We need a holder for a loudspeaker and its round grille in the side of a robot's white sheet-metal tower. There are two per robot, 300 a year.

Use the shell's inner face as datum, positive outward. The shell is 2 mm thick and has a 98.4 mm hole. The grille is a disc 93.6 mm across and 1.5 mm thick, and must lie flush with the shell's outside. The speaker sits behind: its rim is 66 mm across, its open cone 57 mm. From outside, the joint between shell and grille should read as a thin dark line. The only load is the speaker's 70 g; the outside is wiped daily.

The holder is one stepped ring, turned and bored from black ABS rod. At 300 a year a lathe needs no tool of its own, and the black material gives the dark line without paint.

A 108 mm flange, 3 mm thick, is bonded behind the shell and overlaps the hole by almost 5 mm all round. The rim is 98 mm across and 2 mm high, so it fills the hole and ends flush outside.

A recess 94 mm across and 1.5 mm deep takes the grille flush and leaves a visible ring 2 mm wide. The 60 mm bore clears the speaker's cone and leaves a 3 mm land behind for its rim.

The part in build123d (millimetres):

```python
"""Speaker ring."""

import math
from functools import cache
from build123d import *

SHELL_T = 2
SPEAKER_RING_D = 98
SPEAKER_HOLE = 60
GRILLE_T = 1.5
CUT = Mode.SUBTRACT
WAY = {"x": Vector(1, 0, 0), "y": Vector(0, 1, 0), "z": Vector(0, 0, 1)}


def on(axis, level):
    """The sketch plane square to an axis. Its points are (y, z) on x, (x, z) on y and (x, y) on z."""
    return {"x": Plane.YZ.offset(level), "y": Plane.XZ.offset(-level), "z": Plane.XY.offset(level)}[axis]


def push(sketch, axis, a, b, mode=Mode.ADD):
    extrude(on(axis, a) * sketch, amount=abs(b - a), dir=WAY[axis] * math.copysign(1, b - a), mode=mode)


def pins(axis, points, d, a, b, mode=Mode.ADD):
    with BuildSketch() as circles:
        with Locations(*points):
            Circle(d / 2)
    push(circles.sketch, axis, a, b, mode)


def steps(*rows, mode=Mode.ADD):
    """Round steps (diameter, from, to) on the z axis."""
    for d, a, b in rows:
        pins("z", [(0, 0)], d, a, b, mode)


@cache
def make_speaker_ring():
    """Its flange is bonded inside the shell, whose inner face is z = 0; its rim shows as a thin dark ring."""
    with BuildPart() as holder:
        steps((108, -3, 0), (SPEAKER_RING_D, 0, SHELL_T))
        steps((SPEAKER_RING_D - 4, SHELL_T - GRILLE_T, SHELL_T), (SPEAKER_HOLE, -3, SHELL_T), mode=CUT)
    return holder.part


result = make_speaker_ring()
```
